A heavy forklift with blades 250 mm wide and 90 thick has to pick up a generator set from the side, through two tunnels across its skid, which makes 300 tunnels a year. Measured from the set's centre line and from the ground, each tunnel passes through openings 361 wide and 116.5 high in two 6 mm webs, whose outer faces are at 960 on either side, and may reach the set's sides at 1060; a plate and the skid's soles close it from below with their top at z = 6, and a fuel tray rests on it at z = 116. With a full tank and a small margin the set is reckoned at 106 kN, of which the more loaded tunnel takes about 71, outdoors and on wet ground.

The blades need a smooth passage that also ties the two webs together. Since a plate closes the passage from below, the tunnel itself can be an open channel, legs down: 6 mm S235, laser-cut, folded twice, then welded in and painted with the skid.

It is 360 wide and 110 high outside. Inside, that leaves 348 × 104 mm, so a blade has 98 mm to spare in width and 14 in height.

The webs' edges lie just over the tunnel's top and are welded to it. With blades that reach under both webs, the load goes straight from web to blade: 71,000 / 2 / (250 × 6) = 24 MPa through the top sheet, which hardly has to bend.

The legs run the full 2120 mm across the set. The top ends 70 short of each side, and the legs slope down from there to a height of 6 mm.

The part in build123d (millimetres):

```python
"""Fork tunnel. z = 0 is its top."""

import math
from build123d import *

def about(size, middle=0):
    """The two ends of a size that is centred on a place."""
    return middle - size / 2, middle + size / 2


WIDTH = 2120
HALF = WIDTH / 2
NEAR, FAR = SIDES = (-1, 1)  # the far side mirrors the near one
SKID_T, SKID_R = 6, 9
FORK_W = 360
FORK_H = 110
FORK_NOSE = 70
X, Y, Z = Vector(1, 0, 0), Vector(0, 1, 0), Vector(0, 0, 1)
CUT = Mode.SUBTRACT


def plane_y(y):
    """A sketch plane with x to the right and z up."""
    return Plane.XZ.offset(-y)


def outline(points, radius=0):
    """A closed outline. A point's third number rounds that corner; radius rounds them all."""
    with BuildSketch() as sketch:
        with BuildLine():
            Polyline(*(point[:2] for point in points), close=True)
        make_face()
        if radius:
            fillet(sketch.vertices(), radius)
        for u, v, corner in (point for point in points if len(point) == 3):
            fillet(sketch.vertices().sort_by_distance((u, v))[0], corner)
    return sketch.sketch


def prism(sketch, axis, limits, mode=Mode.ADD):
    """Extrudes a sketch between two limits; it is drawn in (y, z), (x, z) or (x, y) for the axis X, Y or Z."""
    low, high = sorted(limits)
    plane = Plane.YZ.offset(low) if axis == X else plane_y(low) if axis == Y else Plane.XY.offset(low)
    extrude(plane * sketch, high - low, dir=axis, mode=mode)


def folded(points, t, radius):
    """Section of a bent sheet from the corners of its middle line and the inside radius."""
    ways = [(Vector(b) - Vector(a)).normalized() for a, b in zip(points, points[1:])]
    normals = [Z.cross(way) for way in ways]
    mitres = [normals[0], *((a + b) / (1 + a.dot(b)) for a, b in zip(normals, normals[1:])), normals[-1]]
    turns = [math.copysign(1, a.cross(b).Z) for a, b in zip(ways, ways[1:])]
    with BuildSketch() as sketch:
        with BuildLine():
            faces = {side: [Vector(p) + m * side * t / 2 for p, m in zip(points, mitres)] for side in SIDES}
            for side, face in faces.items():
                FilletPolyline(*face, radius=[radius + t * (turn != side) for turn in turns])
            for end in (0, -1):
                Line(faces[NEAR][end], faces[FAR][end])
        make_face()
    return sketch.sketch


def channel(width, height, t, radius):
    """Section of a folded channel: its back lies on the first axis, its legs reach to the given height, up or down."""
    back = math.copysign(t / 2, height)
    left, right = about(width - t)
    return folded([(left, height), (left, back), (right, back), (right, height)], t, radius)


nose = HALF - FORK_NOSE
with BuildPart() as tunnel:
    prism(channel(FORK_W, -FORK_H, SKID_T, SKID_R), Y, about(WIDTH))
    for side in SIDES:
        slant = [(nose, 0), (HALF, 0), (HALF, SKID_T - FORK_H), (nose, -SKID_T - 2 * SKID_R)]
        prism(outline([(side * y, z) for y, z in slant]), X, about(FORK_W), CUT)

result = tunnel.part
```
